An air bag in a knee trainer has four flat rubber chambers, each 100 x 144 mm, joined at three narrow waists. Filled, the waists would swell outward and the bag would touch two pivots that stand 114 mm apart across its width. Something must hold each waist in.

A waist measures 72 x 116 mm outside, with 16 mm corners. With the bag empty, the gap between chambers is 1.4 mm, and the rubber can give a little. Full, the chambers are about 16 mm apart. Pressure is 10 kPa in use and 15 in the proof test, which pushes outward with about 0.25 N per mm of waist.

The empty bag can be folded small at assembly. Your part must not cut the rubber or rust from sweat. We need 9,000 a year.

Only a closed ring can hold the waist in, and it must almost vanish when the bag is flat. I use round stainless wire of 1.6 mm: it squeezes the rubber by 0.2 in the 1.4 gap and has no edge to cut it.

The hoop follows the waist exactly. Its centre line is 73.6 x 117.6 with 16.8 corners, so the inside of the wire touches the rubber all round.

The long sides bend most. At proof pressure, 0.25 x 117.6² / 12 is 290 N mm at most, and over the wire's 0.40 mm³ that is 720 MPa. Soft wire would stay bent, so it is hard drawn.

The wire is bent to shape and its ends butt-welded. Welding softens it, so the joint lies in the middle of a short side, where the bending is about half of that at the corners. The weld is dressed smooth for the rubber.

CAD program (OpenSCAD, mm):

```openscad
// Bag hoop. Hard-drawn wire, butt-welded in the middle of a short side and dressed smooth.

$fn = 96;

BAG_B = 100;
BAG_Y = [-106, 38];
BAG_R = 30;
BAG_FOLD = 14;
HOOP_D = 1.6;

HOOP_INSET = BAG_FOLD - HOOP_D / 2;


// A round wire bent to a rectangle between two x and two y, radius on its centre line.
module wire_span(xs, ys, radius, d) {
    steps = $fn / 4;
    sides = $fn;
    rings = 4 * (steps + 1);

    // Corner centres, anticlockwise from the upper right
    corners = [
        [xs[1] - radius, ys[1] - radius],
        [xs[0] + radius, ys[1] - radius],
        [xs[0] + radius, ys[0] + radius],
        [xs[1] - radius, ys[0] + radius]
    ];

    points = [
        for (q = [0:3], i = [0:steps], j = [0:sides - 1])
            let (
                a = 90 * (q + i / steps),
                t = 360 * j / sides,
                r = radius + d / 2 * cos(t)
            )
            [corners[q][0] + r * cos(a), corners[q][1] + r * sin(a), d / 2 * sin(t)]
    ];

    faces = [
        for (i = [0:rings - 1], j = [0:sides - 1])
            let (
                this = i * sides,
                next = (i + 1) % rings * sides,
                k = (j + 1) % sides
            )
            [this + j, this + k, next + k, next + j]
    ];

    polyhedron(points = points, faces = faces, convexity = 4);
}


module bag_hoop(less) {
    wire_span(
        [less - BAG_B / 2, BAG_B / 2 - less],
        [BAG_Y[0] + less, BAG_Y[1] - less],
        BAG_R - less,
        HOOP_D
    );
}


bag_hoop(HOOP_INSET);
```
